- Purpose: a ring between a shaft's shoulder and its locating bearing. Its thickness sets how close a pump rotor runs to the end plate.
- Datum: the end plate's inner face. The bearing's inner ring starts 16 mm outside it and the shaft's shoulder stands nominally at 14 mm.
- The rotor must end up 0.06 mm from the plate, after the errors of shaft, plate and bearing are taken out.
- Shaft under the ring: 40 mm journal. At the shoulder it has an undercut 0.3 mm deep and 2.5 mm long, with a 0.8 mm root radius.
- Shoulder: 50 mm diameter, chamfered to 48.8 mm at its face. Bearing inner ring: 52 mm outside.
- Axial load: about 1 kN, when the pump stands on its belt end.
- Turns with the shaft at 419 r/min, in oil.
- Yearly need: 400.

Thickness is the working size, so the ring must grind well and stay flat. I turn it from C45 steel, nominally 2 mm thick, and grind it to suit each pump. A thinner ring brings the rotor closer to the plate.

The bore is 40.1 mm, which slips over the journal. In place the ring lies wholly over the undercut, so it can sit up to 0.18 mm off centre. The outside is 50 mm, which even then stays within the bearing's inner ring.

One end of the bore has a 1 mm chamfer, and this end goes towards the shoulder. The undercut's root radius climbs the shoulder to 41 mm diameter. A sharp 40.1 mm bore would ride on it and stand off by about 0.14 mm, more than twice the gap being set. The chamfer opens to 42.1 mm and clears it.

The remaining contact, 42.1 to 48.8 mm, carries 1 kN at about 2 MPa.

The model, in OpenSCAD:

```openscad
// Rotor shim. z = 0 is its face on the bearing, 16 mm outside the end plate's inner face, and z runs towards the shoulder.

$fn = 96;

CHAMFER = 1;
SHIM = [40.1, 50, 2]; // bore, outside diameter, thickness
eps = 0.01;

// Its chamfer lies towards the shoulder, and clears the root of the undercut.
module shim_bore(bore, thickness) {
    translate([0, 0, -eps])
        cylinder(d = bore, h = thickness + 2 * eps);
    translate([0, 0, thickness - CHAMFER])
        cylinder(r1 = bore / 2, r2 = bore / 2 + CHAMFER + eps, h = CHAMFER + eps);
}

module shim(bore, d, thickness) {
    difference() {
        cylinder(d = d, h = thickness);
        shim_bore(bore, thickness);
    }
}

shim(SHIM[0], SHIM[1], SHIM[2]);
```
